Lower half of the housing of a pluggable data-cable plug; it carries the other parts. Datum, in mm: x backward from the stop face, z up from the underside. 400,000 a year.

- Cage: body 13.55 wide. Behind x 0: 14 wide, z −1.4 to 10.65.
- Upper half: seam z 4.4, rear head 11.1 wide; its nose, x −47.5 to −37.15, reaches down to z 0 ahead of this part.
- Board: underside z 2.25, 11.2 wide, 2 mm edge notches at x −34.5.
- Latch, drafted 1 degree: x −6.3 to −2.3 at its top, z 6.3, narrower below, lifts 1; tooth 2.65 x 2.6, rear face x −2.55, takes 90 N.
- Slide on z 0.9: 7.2 wide, shoulder x 0.3, travel 3, 50 N; stem 2.9 wide, behind x 0.9 down to z −0.2, where its front end stops the slide at rest.
- Slide's spring: rear end x −7.5, z 2.5.
- Ferrule: hexagon 4.6 across flats, x 4.2 to 8.6, axis z 5.6.
- Countersunk M1.6 x 6 screws: (−33, 0), (6.4, ±3.95).
- Shield band, 0.18 thick: holes 1.5 at (−7.4, ±4.5).

So many seats in one small part, 400,000 times a year, point to zinc die casting with nickel plating. Everything that is cast draws vertically with 1 degree of draft, and floor and side walls are about 0.9 mm thick, or 0.65 mm under the shield band.

The latch runs between 1 mm ribs that lean as it does, which keeps its play near 0.09 mm over the full height. Its tooth has a window in the floor. The ribs and the window's front edge pass the 90 N to the latch.

Two benches start at x = 3.3, so the slide's shoulder meets solid metal after 3 mm. Between them a groove 3.15 mm wide guides the stem. The benches also carry the lower V saddle for the ferrule. 

Ledges carry the board, and pegs enter its notches. The shield band lies below the surface in a 0.25 mm recess, staked under two studs. The program draws the studs as spread; they are cast straight, 1.4 mm thick, to 0.06 mm below the underside, and spread once the band is on. Each cheek has a shallow drilled dimple.

CAD program (CadQuery, mm):

```python
"""Bottom shell."""

import math
import cadquery as cq

BODY_W = 13.55
OPENING_X = -37.1
TOOTH_X = -2.55
TOOTH_L = 2.6
TOOTH_W = 2.65
CARD_Z = 2.25
CARD_T = 1.0
CARD_TOP = CARD_Z + CARD_T
DRAFT, EDGE_R, CHAMFER, FIT, PLAY, SLIDE = 1, 0.4, 0.25, 0.05, 0.1, 0.2
SEAM_Z, RECESS = 4.4, 0.25  # the collar lies in the recess
BLOCK_L, BLOCK_W, BLOCK_LOW, BLOCK_TOP, CHEEK = 10, 14, -1, 9.8, 1.3
DIMPLE_X, DIMPLE_Z, DIMPLE_D = 8.5, 7.8, 1
WALL = 0.9
FLOOR_Z = 0.9
ROOM_W = BODY_W - 2 * WALL
IN_WALL = ROOM_W / 2 + 2 * PLAY  # ribs run into the side walls as far as this
PAD_W = 6  # land for the cage's tongue
LEDGE_XS, LEDGE_L, LEDGE_Y, NOTCH_D = (-34.5, -18), 3.6, 4.9, 2  # board seats; the front ones have pegs for its notches
BENCH_X, BENCH_Z = 3.3, SEAM_Z - PLAY  # the rear screws draw the head down on the ferrule, across the slit over the benches
SCREW_D = 1.6
SCREW_L = 6
SCREW_CONE = 3.6
SCREW_HOLE = 1.85
COUNTERBORE = 3.4
SCREW_X = -33
BOSS_Z = 1.6
SEAT_D = 4.4
CLAMP_X = 6.4
CLAMP_Y = 3.95
SCREWS = [(SCREW_X, 0, PLAY, BOSS_Z), *[(CLAMP_X, y, SEAM_Z + 2 * SCREW_D - SCREW_L, SEAM_Z) for y in (-CLAMP_Y, CLAMP_Y)]]
LATCH_X = -4.3
LATCH_L = 4
LATCH_W = 11.4
LATCH_WEB_Z = 3.9
LATCH_TOP = 6.3
GUIDE_T = 1
RELEASE_W = 7.2
FORK_W = 4
STEM_W = 2.9
STEM_LOW = -0.2
KEEL_X = 0.9
GROOVE_W, GROOVE_Z = STEM_W + SLIDE + FIT, STEM_LOW - 3 * FIT
RETURN_X = -14.3
RETURN_L = 6.8
COLLAR_X, COLLAR_T, COLLAR_R = -9.5, 0.18, 0.75
WAIST_W = BODY_W - 2 * RECESS
FINGER_X = -5.2
STUD_X, STUD_Y, STUD_D, STUD_HEAD = -7.4, 4.5, 1.4, 1.9  # a stud is staked over each end of the band
CABLE_Z = 5.6
FERRULE_X = 4.2
FERRULE_L = 4.4
FERRULE_AF = 4.6
NECK_D = 3.9
CORNER = FERRULE_AF / math.sqrt(3)  # from the ferrule's axis to the corners of its hexagon
BOARD_W = 11.2
BOARD_GAP = 0.3


def prism(x0, x1, width, z0, z1, ys=(0,), r=0):
    """A box at each y that narrows by the draft from z0 to z1; r rounds all edges but those at z0."""
    box = (
        cq.Workplane(origin=((x0 + x1) / 2, 0, z0))
        .pushPoints([(0, y) for y in ys])
        .rect(x1 - x0, width)
        .extrude(z1 - z0, taper=DRAFT)
    )
    if r:
        box = box.edges("not <Z" if z1 > z0 else "not >Z").fillet(r)
    return box


def side_ribs(x, length, inner, outer, z0, z1):
    """A rib on each side, from y = inner to outer."""
    return prism(x - length / 2, x + length / 2, outer - inner, z0, z1, ys=(-(inner + outer) / 2, (inner + outer) / 2))


def peg(x, y, d, z0, z1):
    """A round that narrows by the draft from z0 to z1."""
    depth = abs(z1 - z0)
    return cq.Solid.makeCone(d / 2, d / 2 - lean(depth), depth, cq.Vector(x, y, z0), cq.Vector(0, 0, z1 - z0))


def across(points):
    """A side outline (x, z) drawn right across the piece."""
    return cq.Workplane("XZ").polyline(points).close().extrude(BLOCK_W, both=True)


def along(d, x0, x1):
    """A round on the cable's axis."""
    return cq.Workplane("YZ", origin=(x0, 0, CABLE_Z)).circle(d / 2).extrude(x1 - x0)


def drill(at, way, d, depth):
    """A hole with a 118 degree point."""
    point = d / 2 / math.tan(math.radians(59))
    at, way = cq.Vector(*at), cq.Vector(*way)
    hole = cq.Workplane(obj=cq.Solid.makeCylinder(d / 2, depth, at, way))
    return hole.union(cq.Solid.makeCone(d / 2, 0, point, at + way * depth, way))


def lean(height):
    """How far a drafted face leans over a height."""
    return height * math.tan(math.radians(DRAFT))


def bottom_openings():
    """The notch under the board, the channel between the cheeks, the release's groove and the tooth's window."""
    return [
        prism(OPENING_X - 1, OPENING_X + 2, ROOM_W, SEAM_Z, CARD_Z - BOARD_GAP),
        prism(-1, 3 * BLOCK_L, BLOCK_W - 2 * CHEEK, BLOCK_TOP, FLOOR_Z, r=EDGE_R),
        prism(KEEL_X, 3 * BLOCK_L, GROOVE_W, FLOOR_Z, GROOVE_Z),
        prism(TOOTH_X - TOOTH_L - PLAY, TOOTH_X + FIT, TOOTH_W + 2 * SLIDE, FLOOR_Z, 0),
    ]


def saddle(z0, z1):
    """The V in which a shell grips the ferrule's hexagon; its ends take the cable's pull and push."""
    vee = (
        cq.Workplane("YZ", origin=(0, 0, CABLE_Z))
        .polyline([(FERRULE_AF, 0), (0, CORNER), (-FERRULE_AF, 0), (0, -CORNER)])
        .close()
        .extrude(BLOCK_L)
    )
    return prism(FERRULE_X - PLAY, FERRULE_X + FERRULE_L + PLAY, FERRULE_AF + SLIDE, z0, z1).intersect(vee)


drilled = True
staked = True

shell = prism(OPENING_X, COLLAR_X - PLAY, BODY_W, SEAM_Z, 0)
shell = shell.union(prism(COLLAR_X - 1, 1, WAIST_W, SEAM_Z, RECESS))
shell = shell.edges("|X and <Z").fillet(EDGE_R)
shell = (
    shell.edges("|X")
    .filter(lambda e: abs(e.Center().z - RECESS) < 0.01 and e.Center().x > COLLAR_X)
    .fillet(COLLAR_R)
)
shell = shell.union(prism(FINGER_X + PLAY, 1, WAIST_W, SEAM_Z, RECESS))  # its square corners stop the collar's band
shell = shell.union(prism(COLLAR_X - 1, 1, PAD_W, FLOOR_Z, 0))

block = prism(-lean(BLOCK_TOP - SEAM_Z), BLOCK_L, BLOCK_W, BLOCK_TOP, BLOCK_LOW)
block = block.cut(across([(0, SEAM_Z), (lean(BLOCK_TOP - SEAM_Z), BLOCK_TOP), (-1, BLOCK_TOP), (-1, SEAM_Z)]))
block = (
    block.edges()
    .filter(lambda e: e.Center().x > 1 and (abs(e.Center().y) > 1 or e.Center().z < 0))
    .fillet(EDGE_R)
)
shell = shell.union(block)

shell = shell.cut(prism(OPENING_X + WALL, 0, ROOM_W, SEAM_Z, FLOOR_Z, r=EDGE_R))
for opening in bottom_openings():
    shell = shell.cut(opening)

# Board ledges, pegs for its notches and cheeks for its rear edges
for x in LEDGE_XS:
    shell = shell.union(side_ribs(x, LEDGE_L, LEDGE_Y, IN_WALL, FLOOR_Z, CARD_Z))
for side in (-1, 1):
    shell = shell.union(peg(LEDGE_XS[0], side * BOARD_W / 2, NOTCH_D - FIT, FLOOR_Z, CARD_TOP - PLAY))
shell = shell.union(side_ribs(LEDGE_XS[1], LEDGE_L / 2, BOARD_W / 2 + FIT, IN_WALL, CARD_Z, CARD_TOP - PLAY))

# Latch guides, which lean as the latch does and rise to its top, and the return spring's post
for side in (-1, 1):
    for outer, top in ((IN_WALL, SEAM_Z), (LATCH_W / 2, LATCH_TOP)):
        shell = shell.union(
            side_ribs(LATCH_X + side * (LATCH_L + GUIDE_T) / 2, GUIDE_T, RELEASE_W / 2 + SLIDE, outer, FLOOR_Z, top)
        )
shell = shell.union(
    prism(RETURN_X + RETURN_L, RETURN_X + RETURN_L + GUIDE_T, FORK_W - 3 * SLIDE, FLOOR_Z, LATCH_WEB_Z, r=CHAMFER)
)

# Benches on both sides of the release's stem, with the ferrule's saddle
shell = shell.union(
    side_ribs((BENCH_X + BLOCK_L - SLIDE) / 2, BLOCK_L - SLIDE - BENCH_X, GROOVE_W / 2, IN_WALL, FLOOR_Z, BENCH_Z)
)
shell = shell.cut(saddle(BENCH_Z, FLOOR_Z))
shell = shell.cut(along(NECK_D + PLAY, FERRULE_X + 1, BLOCK_L + 1))

# Screw seats, countersunk to the full cone of the heads
shell = shell.union(peg(SCREW_X, 0, SEAT_D, FLOOR_Z, BOSS_Z))
for x, y, head, mouth in SCREWS:
    shell = shell.cut(peg(x, y, SCREW_HOLE, head, mouth))
    start, radius = (head + (SCREW_CONE - COUNTERBORE) / 2, COUNTERBORE / 2) if y else (0, SCREW_CONE / 2 + head)
    shell = shell.cut(cq.Solid.makeCone(radius, 0, radius, cq.Vector(x, y, start), cq.Vector(0, 0, 1)))
    if y:
        shell = shell.cut(peg(x, y, COUNTERBORE + 2 * lean(start - BLOCK_LOW), BLOCK_LOW, start))

# Studs for the collar, spread flush with the underside
rim = RECESS - COLLAR_T
for y in (-STUD_Y, STUD_Y):
    shell = shell.union(peg(STUD_X, y, STUD_D, RECESS, rim if staked else rim * (1 - (STUD_HEAD / STUD_D) ** 2)))
    if staked:
        shell = shell.union(peg(STUD_X, y, STUD_HEAD, rim, 0))

if drilled:
    for side in (-1, 1):
        shell = shell.cut(drill((DIMPLE_X, side * BLOCK_W / 2, DIMPLE_Z), (0, -side, 0), DIMPLE_D, SLIDE))

result = shell
```
